This part ties together the top of a cleaning robot's frame, 1,129 mm above the floor, and carries the rear hood; 300 a year. Positions are (x from the centre line, y from the front), in mm. Below it end four 38 mm square steel posts at (±215, 190) and (±312, 456), and a steel bulkhead across y = 475 to 481, 650 wide. Nothing supports it further back; two steel ribs, 32 mm high and 0.7 kg together, are welded under its sides from y = 735 to 942. The 4 kg hood has M8 threads at (±310, 745) and (±310, 900), and hand holes of 130 at (±190, 820); a hand may push on it with 200 N. Hands must reach the electrics between y = 230 and 350. A fan with a 184 mm flange at (-185, 592) rises through it, and a hatch with the same flange at (110, 592) is opened through it. Cables pass at (-88, 402), and a sensor mast stands at (±12, 455). Covers limit it to y = 123 in front, and to x = ±354 at y = 212 and ±380 at y = 950; twelve M6 screws hold them to it. M5 screws hold a lid over the electrics, at (0, 217), (±176, 217), (±280, 258), (±280, 364) and (±95, 365), a grip pocket at (±120, 190), and the cables' frame, 70 to either side of its middle.

Posts and bulkhead are steel, so a plate of S235 can be welded straight onto them. It is laser-cut from 6.35 mm, then drilled and tapped; that thickness holds M5 and M6 threads without nuts.

- **Openings:** a 540 mm wide window in front serves the electrics. One of 600 × 202 passes fan and hatch together. Two 130 mm holes match the hood's, and a 116 × 24 slot takes the cables. The windows' corners are rounded to 15 mm.
- **Weakest place:** behind the bulkhead the plate is a cantilever, and beside the large window only two strips of about 57 mm remain. Hood and hand, 240 N at y = 822, bend them with 80 N m. The steel behind y = 490 weighs 10 kg itself, and adds 30 N m. Over 766 mm³ the 110 N m are 144 MPa, 61% of the yield stress of 235 MPa.
- **Edge:** it follows the covers a few millimetres inside them. Rows of holes along it take the covers' screws.

CAD program (FreeCAD, mm):

```python
"""Top plate."""

import math
import FreeCAD as App
import Part
from FreeCAD import Vector

WALL = 3
BELT_Z = 1135
NOSE_Y = 25
V_TOP = (205, 120, BELT_Z)
V_KNEE = (69, NOSE_Y, 525)
SHOULDER, HIP, WAIST, WAIST_SEAM = (358, 207, BELT_Z), (416, 175, 379), (443, 219, 367), (457, 634, 351)
THICK = 6.35
CLEAR = {3: 3.4, 5: 5.5, 6: 6.6, 8: 9, 10: 11, 12: 13.5}  # holes for screws
TOP_Z = BELT_Z - THICK  # underside of top plate
TOP_PLAN = [(200, 128), (348, 212), (364, 720), (372, 735), (378, 950)]
TOP_WINDOWS = [[(175, 228), (270, 264), (270, 354)], [(300, 490), (300, 692)]]
BAY_SCREWS = [(0, 217), (176, 217), (280, 258), (280, 364), (95, 365)]
ENTRY_AT, ENTRY, ENTRY_SLOT = (-88, 402), (156, 40, 17), (116, 24)


def flip(point, side=-1):
    return (side * point[0], *point[1:])


def around(points):
    """A symmetric outline from its left half."""
    return [*points, *(flip(p) for p in reversed(points) if p[0])]


def outline(points, radius):
    """A closed wire through the points, with rounded corners."""
    points = [Vector(x, y, 0) for x, y in points]
    corners = []
    for i, p in enumerate(points):
        u = (points[i - 1] - p).normalize()
        v = (points[(i + 1) % len(points)] - p).normalize()
        half = u.getAngle(v) / 2
        reach = radius / math.tan(half)
        middle = p + (u + v).normalize() * (radius / math.sin(half) - radius)
        corners.append((p + u * reach, middle, p + v * reach))
    edges = []
    for i, (start, middle, end) in enumerate(corners):
        edges.append(Part.Arc(start, middle, end).toShape())
        edges.append(Part.LineSegment(end, corners[(i + 1) % len(corners)][0]).toShape())
    return Part.Wire(edges)


def facet(a, b, c=None, inside=(0, 500, 800)):
    """The plane through three corners, facing out, as a point and a normal. With two corners it runs straight across the robot."""
    a, b = Vector(*a), Vector(*b)
    normal = (b - a).cross(Vector(*c) - a if c else Vector(1, 0, 0)).normalize()
    return a, normal if normal.dot(a - Vector(*inside)) > 0 else normal * -1


def oval(at, length, width):
    x, y, r = at[0], at[1], width / 2
    s = length / 2 - r
    a, b = Vector(x - s, y - r, 0), Vector(x + s, y - r, 0)
    c, d = Vector(x + s, y + r, 0), Vector(x - s, y + r, 0)
    return Part.Wire([
        Part.LineSegment(a, b).toShape(),
        Part.Arc(b, Vector(x + s + r, y, 0), c).toShape(),
        Part.LineSegment(c, d).toShape(),
        Part.Arc(d, Vector(x - s - r, y, 0), a).toShape(),
    ])


def pairs(*points):
    return [flip(p, side) for p in points for side in (1, -1)]


def grid(wide, high, at=(0, 0)):
    return [(at[0] + u * wide / 2, at[1] + v * high / 2) for u in ((1, -1) if wide else (0,)) for v in ((1, -1) if high else (0,))]


def holes(spots, diameter):
    return [(p[0], p[1], diameter) for p in spots]


def plate(edge, thickness, bores=(), radius=0, windows=()):
    """A flat piece on z = 0; edge is its corners, bores are (x, y, diameter), windows are wires."""
    up = Vector(0, 0, thickness)
    flat = Part.Face(outline(edge, radius)).extrude(up)
    cutters = [Part.makeCylinder(d / 2, thickness + 2, Vector(x, y, -1)) for x, y, d in bores]
    for window in windows:
        cutter = Part.Face(window).extrude(Vector(0, 0, thickness + 2))
        cutter.translate(Vector(0, 0, -1))
        cutters.append(cutter)
    return flat.cut(cutters)


V_FACET = facet(V_TOP, V_KNEE)
CHEEK_FACET, SIDE_FACET = facet(V_TOP, SHOULDER, HIP), facet(SHOULDER, WAIST, WAIST_SEAM)
BOSSES = {  # facet, height of the plate's face, how far in the screw stands, spots on the left
    "Front boss": (V_FACET, TOP_Z, 25, [(160, 120)]),
    "Cheek boss": (CHEEK_FACET, TOP_Z, 25, [(278, 160)]),
    "Side boss": (SIDE_FACET, TOP_Z, 25, [(360, 290), (370, 634)]),
    "Band boss": (SIDE_FACET, BELT_Z, 25, [(360, 250), (370, 660)]),
}


def boss_screws(*names):
    screws = []
    for name in names:
        (origin, normal), level, depth, spots = BOSSES[name]
        out = Vector(normal.x, normal.y, 0)
        for x, y in spots:
            spot = Vector(x, y, level)
            # onto the inner face of the wall, then in to the screw
            spot = spot - out * (((spot - origin).dot(normal) + WALL) / out.dot(out))
            spot = spot - out * (depth / out.Length)
            screws += pairs((spot.x, spot.y))
    return screws


GRIP_SCREWS = pairs((120, 190))
HOOD_HAND_HOLES = holes(pairs((190, 820)), 130)
HOOD_SCREWS = pairs((310, 745), (310, 900))
MAST_SCREWS = pairs((12, 455))
ENTRY_SCREWS = grid(ENTRY[0] - 16, 0, ENTRY_AT)
BOSSES_UNDER_TOP = ("Front boss", "Cheek boss", "Side boss")

clear = holes(boss_screws(*BOSSES_UNDER_TOP), CLEAR[6]) + holes(HOOD_SCREWS, CLEAR[8])
tapped = holes([*boss_screws("Band boss"), *MAST_SCREWS], 6) + holes(GRIP_SCREWS + around(BAY_SCREWS) + ENTRY_SCREWS, 5)
windows = [*(outline(around(w), 15) for w in TOP_WINDOWS), oval(ENTRY_AT, *ENTRY_SLOT)]

result = plate(around(TOP_PLAN), THICK, clear + tapped + HOOD_HAND_HOLES, 4, windows)
Part.show(result)
```
